- Turns a sewer robot's arm and camera by 400 degrees; peak torque 75 N m.
- Datum: front face of the fixed housing, on the roll axis; sizes run rearward.
- Housing: 104.4 mm bore, 8.5 mm deep. Behind it sit two bearings 55 x 72 x 9, with a 1.5 mm rib between their outer rings. A 6 mm stop pin in the head, at 44 mm radius, runs in a groove of the housing's floor.
- Drive gear: 36 mm bore, front face at 28.5; six M4 threads and two 5 mm dowel slots at 22.5 mm radius.
- Lift screw on the axis: 26 mm thrust bearings at 30 and 37, and a washer behind them from 41 to 43.75; the screw pushes rearward with 7.1 kN, or pulls forward with less. Its motor carrier has an M30 x 1 thread, enters from the rear and is locked by two M4 set screws through the tail. A 20 mm nut enters from the front as far as 26.
- In front: arm base (four M6, two 5 mm dowels), camera mount (two M5) and the lift nut's shoe (one M4). A flat gasket, squeezed to 0.4 mm, seals arm base and camera mount to the head, whose face lies at 0.4.
- Three lines of up to 4 mm pass through.
- The housing's four M6 screws, at 43.5 mm radius, must stay reachable.
- Sewage in front. 20 a year.

Nearly every interface is round and on one axis, so the head is turned from stainless 304 and then drilled.

A disc of 104 mm fills the housing's mouth, with a groove for a rim seal. Behind it a hub of 55.01 mm takes the bearings by a light press. It is 20 mm long: two bearings, the rib, and 0.5 mm for a shim, chosen to set the preload when the gear is screwed against the hub. A tail of 35.97 mm centres the gear.

Six M4 screws pass through from the front. Their friction holds about 55 N m, so two dowels back them up. One dowel alone at the peak takes 75 / 0.0225 = 3.3 kN, 170 MPa in shear.

Inside, a 3 mm web carries the screw's front thrust bearing, and the rear thread takes the carrier. Three 5.2 mm ways between the gear screws leave room for lined lines. Four 10.5 mm holes in the disc let the housing's screws and their heads through.

The part in build123d (millimetres):

```python
"""Roll head. z runs rearward on the roll axis, and +y is down; the housing's front face lies at z = -84. The places of the holes are listed with y rearward and z up, and local() turns them. The gear bottoms on its hub; the shim between gear and rear bearing is chosen to give the pair its preload."""

import math
from build123d import *

PRESS = 0.02
GASKET_GAP = 0.4
RING_FRONT = -84
DISC_FACE = RING_FRONT + GASKET_GAP
DISC_D, DISC_T, ROLL_BEARING, ROLL_RIB, TAIL_D, TAIL_END = 104, 8, (55, 72, 9), 1.5, 36, -34
ROLL_BEARING_Y = RING_FRONT + DISC_T + 0.5
ROLL_SHIM = 0.5
GEAR_SCREW_R = 22.5
WIRE_ANGLES = (45, 90, 135)
WIRE_D = 5.2
WIRE_MOUTH = (9, 8)
ROLL_GEAR_Y = ROLL_BEARING_Y + 2 * ROLL_BEARING[2] + ROLL_RIB + ROLL_SHIM
RING_SCREW_R = 43.5
STOP_R = 44
STOP_PIN = 6
STOP_PIN_ANGLE = 330
BASE_FLANGE_T = 6
THRUST_Y = -54
THRUST_BORE = 12
THRUST_D = 26
CARRIER_THREAD = 30
BACKING_Y = THRUST_Y + 11
NUT_D = 20
DOWEL = 5
MOUNT_FRONT = -100
METRIC = {2: (0.4, 2.4, 3.8, 1.5), 2.5: (0.45, 2.9, 4.5, 2), 3: (0.5, 3.4, 5.5, 2.5), 4: (0.7, 4.5, 7, 3), 5: (0.8, 5.5, 8.5, 4), 6: (1, 6.6, 10, 5), 8: (1.25, 9, 13, 6)}
LEFT = (1, 0, 0)
BACK = (0, 1, 0)
AHEAD = (0, -1, 0)
SIDES = (1, -1)
CUT = Mode.SUBTRACT


def polar(r, angle):
    return r * math.cos(math.radians(angle)), r * math.sin(math.radians(angle))


def facing(origin, way, x=None):
    """A place whose z points along way."""
    return Plane(origin, x_dir=x or (BACK if abs(way[0]) > 0.9 else LEFT if not way[0] else Vector(way).cross(Vector(0.0, 0.0, 1.0))), z_dir=way).location


def section(*rows):
    """The half section of a turned piece. A row is (diameter, z), or (diameter, z, chamfer)."""
    corners, points = [Vector(r[0] / 2, 0, r[1]) for r in rows], []
    for k, (row, p) in enumerate(zip(rows, corners)):
        points += [p + (q - p).normalized() * row[2] for q in (corners[k - 1], corners[(k + 1) % len(rows)])] if len(row) > 2 else [p]
    return Face(Wire.make_polygon(points))


def bore(places, *rows):
    """Holes at places, whose z points out of the piece. The rows (diameter, z) run from the mouth to the bottom."""
    rows = [(0, rows[0][1]), *rows, *([(0, rows[-1][1])] if rows[-1][0] else [])]
    with Locations(*places):
        add(Solid.revolve(section(*rows), 360, Axis.Z), mode=CUT)


def plain(places, d, depth, start=0):
    bore(places, (d, -start), (d, -start - depth))


def tapped(places, m, depth, start=0, pitch=None):
    """Blind threads that begin start below the places, drilled three pitches deeper."""
    pitch = pitch or METRIC[m][0]
    core, end = round(m - pitch + 0.01, 1), -start - depth - 3 * pitch
    bore(places, (m, -start), (m, -start - depth), (core, -start - depth), (core, end), (0, end - 0.18 * core))


def counterbored(places, m, grip, above):
    """Holes for cap screws whose heads bear at the places."""
    wide = round(2 * METRIC[m][2] + 1) / 2 if m > 2 else 4.2
    bore(places, (wide, above), (wide, 0), (METRIC[m][1], 0), (METRIC[m][1], -grip))


RING_SCREWS = [facing((x, -65, z), AHEAD) for x, z in (polar(RING_SCREW_R, a) for a in (52.5, 127.5, 242.5, 297.5))]
STOP_PIN_HOLE = Rot(0, -STOP_PIN_ANGLE, 0) * facing((STOP_R, RING_FRONT + DISC_T, 0), BACK)
GEAR_SCREWS = [facing((x, RING_FRONT + 4.5, z), AHEAD) for x, z in (polar(GEAR_SCREW_R, a) for a in (67.5, 112.5, 210, 250, 290, 330))]
GEAR_DOWELS = [facing((s * GEAR_SCREW_R, ROLL_GEAR_Y, 0), BACK) for s in SIDES]
CARRIER_LOCKS = [facing((s * (CARRIER_THREAD / 2 + 4), TAIL_END - 4, 0), (s, 0, 0)) for s in SIDES]
SHOE_SCREW = facing((0, DISC_FACE - 18, -20), AHEAD)
WIRE_WAYS = [facing((x, RING_FRONT, z), AHEAD) for x, z in (polar(GEAR_SCREW_R, a) for a in WIRE_ANGLES)]
BASE_SCREWS = [facing((s * 33, RING_FRONT - BASE_FLANGE_T, z), AHEAD) for s in SIDES for z in (-11, -29)]
BASE_DOWELS = [facing((s * 20, DISC_FACE, -3), AHEAD) for s in SIDES]
MOUNT_SCREWS = [facing((s * 40, MOUNT_FRONT, 21), AHEAD) for s in SIDES]


def sunk(places, depth):
    return [place * Pos(0, 0, -depth) for place in places]


def local(frame, places):
    return [frame.inverse() * place for place in places]


ROLL_TURNED = facing((0, 0, 0), BACK)

back, hub, groove = RING_FRONT + DISC_T, ROLL_BEARING[0] + 0.01, RING_FRONT + 2.5
with BuildPart() as head:
    revolve(section((NUT_D, DISC_FACE, 0.5), (DISC_D, DISC_FACE, 0.5), (DISC_D, groove), (DISC_D - 3.8, groove), (DISC_D - 3.8, groove + 3.2), (DISC_D, groove + 3.2), (DISC_D, back, 0.5), (60, back), (60, ROLL_BEARING_Y),
                    (hub, ROLL_BEARING_Y), (hub, ROLL_GEAR_Y, 0.3), (TAIL_D - 0.03, ROLL_GEAR_Y), (TAIL_D - 0.03, TAIL_END, 0.5), (CARRIER_THREAD, TAIL_END), (CARRIER_THREAD, BACKING_Y + 1),
                    (THRUST_D + 0.2, BACKING_Y + 1), (THRUST_D + 0.2, THRUST_Y), (THRUST_BORE + 1, THRUST_Y), (THRUST_BORE + 1, THRUST_Y - 3), (NUT_D, THRUST_Y - 3)), Axis.Z)
    counterbored(local(ROLL_TURNED, GEAR_SCREWS), 4, 24, 4.5)
    bore(local(ROLL_TURNED, WIRE_WAYS), (WIRE_MOUTH[0], 0), (WIRE_MOUTH[0], -WIRE_MOUTH[1]), (WIRE_D, -WIRE_MOUTH[1]), (WIRE_D, RING_FRONT - ROLL_GEAR_Y))
    plain(local(ROLL_TURNED, BASE_SCREWS), 6, DISC_T, BASE_FLANGE_T)
    plain(local(ROLL_TURNED, MOUNT_SCREWS), 5, DISC_T, RING_FRONT - MOUNT_FRONT)
    plain(local(ROLL_TURNED, sunk(RING_SCREWS, RING_FRONT + 65)), 10.5, DISC_T)  # the ring screws go in through these
    plain(local(ROLL_TURNED, GEAR_DOWELS + BASE_DOWELS), DOWEL - PRESS, 8.5)
    plain(local(ROLL_TURNED, [STOP_PIN_HOLE]), STOP_PIN - PRESS, 6)
    plain(local(ROLL_TURNED, sunk(CARRIER_LOCKS, -1)), 4, 6)
    tapped(local(ROLL_TURNED, [SHOE_SCREW]), 4, 8.5, 18)

result = head.part
```
